Sheet covers close the fan and clutch openings in the side walls of a tracked mower. This part holds a cover off the wall and takes its screw.

- The wall is 4 mm steel, with 12.3 mm holes on a 216 × 180 mm grid. Its outer face is the datum.
- The cover is 1.5 mm sheet with 9 mm holes. Its inner face must sit 20 mm outside the datum.
- An M8 × 12 button-head screw holds the cover, and is undone for service.
- Nothing may stand proud of the wall's inner face, and no chaff or water may get in through the part.
- Someone leaning on the cover can push 200 N sideways on one post.
- 1,200 are needed a year, for outdoor use.

The post has to find its own place in the wall, so I turn it with a 12 mm spigot, 4 mm long, that fills the hole and ends flush inside. A 16 mm body stands 20 mm out, and its shoulder squares it to the wall for welding. S355 bar welds well and takes the same powder coat as the wall.

The M8 thread is 12 mm deep. The screw reaches 10.5 mm into it after passing the cover. The drilled hole ends about 2 mm outside the wall's face, so the post stays closed to chaff and water.

A 200 N push at 20 mm gives 4,000 Nmm. Even on the 12 mm spigot alone that is 4,000 / 170 = 24 MPa, so nothing thicker is needed.

CAD program (CadQuery, mm):

```python
"""Hatch post."""

import math
import cadquery as cq

PITCH = {3: 0.5, 4: 0.7, 5: 0.8, 6: 1, 8: 1.25, 10: 1.5, 12: 1.75, 16: 2}
LEAD_IN = 0.5
SPIGOT_D = 12
WALL_T = 4
HATCH_DEPTH = 20
POST_D = 16


def tapped(d, mouth, floor):
    """A blind thread along z; the core hole runs three pitches on and ends in the drill's point."""
    core = (d - PITCH[d]) / 2
    end = floor - 3 * PITCH[d]
    return (
        cq.Workplane("XZ")
        .polyline([
            (0, mouth),
            (d / 2, mouth),
            (d / 2, floor),
            (core, floor),
            (core, end),
            (0, end - core * math.tan(math.radians(31))),
        ])
        .close()
        .revolve(360, (0, 0), (0, 1))
    )


d = POST_D
length = HATCH_DEPTH
thread = 8
spigot = WALL_T

# Turned steps, with a lead-in on every outer corner.
post = cq.Workplane("XY").circle(d / 2).extrude(length).faces("|Z").edges().chamfer(LEAD_IN)
pin = cq.Workplane("XY").circle(SPIGOT_D / 2).extrude(-spigot).faces("<Z").edges().chamfer(LEAD_IN)

result = post.union(pin).cut(tapped(thread, length, max(length - 2.5 * thread, thread)))
```
